When an overload clutch slips, its sprocket has to keep running true on the hub. The part wanted here fills the gap between them: the hub's barrel is 63.5 mm (h8), and the sprocket is 8.7 mm thick with a bore of 73.10 to 73.15 mm. From the hub's flange face, a loose friction ring fills 0 to 4.0 mm, the sprocket 4.0 to 12.7 mm and a second ring 12.7 to 16.6 mm; both rings have 73.6 mm bores and need centring. A pressure plate closes the stack and must be free to follow 3 mm of total wear. The chain pulls with up to 2.9 kN, at up to 500 rpm, for seconds at a time. No oil may reach the rings. Yearly need: 6,000, plus other lengths for other sprockets.

A plain ring with running fits inside and out suits pressed and sintered steel, and the powder fill sets the length, so one tool set also makes the bushings for other sprockets. A dry film takes the place of oil.

The bore is 63.6 mm and the outside 73.0 mm, which gives 0.1 to 0.2 mm of play on the barrel and in the sprocket. The length is 13.7 mm: it passes through the first friction ring and the sprocket and reaches 1 mm into the second ring, so both are centred. It also stops 3 mm short of the pressure plate, which is the wear asked for.

Under the sprocket the pressure is 2,900 / (73 × 8.7) = 4.6 MPa, modest for short slips. The end edges have 0.3 mm chamfers with a 0.2 mm flat land beside them, so that the punches need no feather edge.

The model, in build123d:

```python
"""Bushing. With stock on bore and outside, it is the ring before sizing."""

from build123d import *

INCH = 25.4
FACING_T = 5 / 32 * INCH
BUSH_D, BUSH_BORE = 73, 63.6  # runs in a sprocket bored 2.878 to 2.880 in
SPROCKET_W = 0.343 * INCH  # ANSI B29.1 No. 50; No. 41, 40, 60 and 80 (0.227, 0.284, 0.459, 0.575 in) each have their own bushing
BUSH_LAP = 1  # into the outer facing
BUSH_L = FACING_T + SPROCKET_W + BUSH_LAP  # it carries the sprocket over its whole width, and centres both facings
BUSH_CHAMFER, BUSH_LAND = 0.3, 0.2  # the land spares the punch a feather edge
stock = 0

wall, middle = (BUSH_D - BUSH_BORE) / 2, (BUSH_D + BUSH_BORE) / 4
with BuildPart() as bushing:
    with BuildSketch(Plane.XZ):
        with Locations((middle, BUSH_L / 2)):
            Rectangle(wall - 2 * BUSH_LAND, BUSH_L)
            chamfer(vertices(), BUSH_CHAMFER)
            Rectangle(wall + 2 * stock, BUSH_L - 2 * BUSH_CHAMFER)
    revolve(axis=Axis.Z)

result = bushing.part
```
